- Keeps fingers that reach into a robot's scanner slit away from its drive wheels.
- Datum: underside of the deck plate above, on the robot's centre; x to the side, y to the rear, z up.
- The slit is open in front and at the sides as far back as y = 0. Its floor is at z −27.1.
- Scanner: 76 mm round, centre (0, −118).
- Tyres: x ±157.5 to ±202.5, tops at z −15, or −5.6 with the suspension fully up, turning. Their openings in the floor reach y −62.
- The floor is also cut for the scanner, x ±40, and for two 16 mm pillars at (±92, −90), x ±82 to ±102. These cuts run back to y 0. A wider one for the mast, x ±102, runs from y −70 to 70.
- The outer shell's inside is near x ±243.
- Fixing points in the deck: M4 threads at (±200, −56), (±70, −56), (±217, 55).
- Nuts 7.9 mm across stand 2 mm below the deck at (−200, −39), (−124, −39), (124, −36) and (200, −36).
- Load: a child's hand. The edge is in view and gets wiped.
- 300 a year.

Fingers can come from the front and from both sides, so one wall isn't enough. The front wall stands at y −74, between the scanner's back at −80 and the mast's cut at −70, so it still has floor under it between the other cuts. The tyre openings start at −62. Side walls at x ±230 run from there back to y 70, well past the point where the slit ends.

All three hang from one flat flange, so the piece is a single 1.5 mm steel blank with three bends. It needs no tool of its own. The walls drop 25.6 mm and end 1.5 mm above the slit's floor: too little for a finger, enough for the floor to slide out underneath. Where the cuts for scanner and pillars pass under the front wall there is no floor, and a finger can dip below it. Beside the scanner the way down is 18 mm wide, but the tyres are over 110 mm off. Behind a pillar it is 9 mm wide, and the tyre is about 60 mm off, behind its spring. At the two front corners the walls stop short of each other, which gives the bends room and leaves an opening of only about 4.5 mm.

The flange is 28 mm deep in front and 24 mm at the sides, which just passes the nuts. Six 4.5 mm holes take the screws. A child's fingers reach the cut edges, and powder coating goes thin over a sharp edge, so coating alone would neither blunt nor protect them. They are all rounded to 0.3 mm on the flat blank, before bending and coating. Only the screw holes stay sharp, between the deck and the screws' heads.

CAD program (build123d, mm):

```python
"""Slit baffle. Hangs under the deck, and keeps fingers from the wheels: a wall across the slit, and a return on each side that runs on inside the rear shell."""

from build123d import *

FRONT = (0, -1, 0)


def pair(x, y):
    return [(-x, y), (x, y)]


BAND_WALL = 2.9
THIN = 1.5
CLEAR = {3: 3.4, 4: 4.5, 5: 5.5, 6: 6.6}  # ISO 273 medium
FRONT_HEM = 180
PLATE_Z, PLATE_T = 62, 8
PLATE_TOP = PLATE_Z + PLATE_T
BAND_POST = 80
BAND_TOP = PLATE_TOP + BAND_POST + BAND_WALL
DECK_Z = FRONT_HEM
BAFFLE_Y, BAFFLE_X, BAFFLE_BACK, BAFFLE_SCREWS = -74, 230, 70, pair(200, -56) + pair(70, -56) + pair(217, 55)
BAFFLE_EDGE = 0.3  # radius on the cut edges, which a child's fingers reach; rounded before coating


def facing(y):
    """The upright plane at y, seen from the front."""
    return Plane.XZ.offset(-y)


def drilled(plane, spots, d, depth=None):
    with Locations(plane), Locations(*spots):
        Hole(d / 2, depth)


def folded(points, t):
    """The section of a bent sheet that lies to the left of the points; the inner radius is one thickness."""
    line = [Vector(p) for p in points]
    ways = [(b - a).normalized() for a, b in zip(line, line[1:])]
    lefts = [Vector(-w.Y, w.X) * t for w in ways]
    other = [line[0] + lefts[0], *(p + a + b for p, a, b in zip(line[1:], lefts, lefts[1:])), line[-1] + lefts[-1]]
    with BuildSketch() as section:
        Polygon(*other[::-1], *line, align=None)
        for p, q, a, b in zip(line[1:], other[1:], ways, ways[1:]):
            inner, outer = (q, p) if a.cross(b).Z > 0 else (p, q)
            fillet(section.vertices().sort_by_distance(inner)[0], t)
            fillet(section.vertices().sort_by_distance(outer)[0], 2 * t)
    return section.sketch


drop, relief = BAND_TOP + 1.5 - DECK_Z, 3 * THIN
with BuildPart() as baffle:
    extrude(Plane.YZ * folded([(BAFFLE_Y + 28, 0), (BAFFLE_Y, 0), (BAFFLE_Y, drop)], THIN), BAFFLE_X - relief, both=True)
    side = extrude(facing(BAFFLE_BACK) * folded([(24 - BAFFLE_X, 0), (-BAFFLE_X, 0), (-BAFFLE_X, drop)], THIN), BAFFLE_BACK - BAFFLE_Y - relief, dir=FRONT)
    mirror(side, Plane.YZ)
    fillet(baffle.faces().filter_by(GeomType.PLANE).sort_by(SortBy.AREA)[:12].edges(), BAFFLE_EDGE)  # the twelve smallest flats are the blank's cut edges
    drilled(Plane.XY, BAFFLE_SCREWS, CLEAR[4], THIN)

result = baffle.part
```
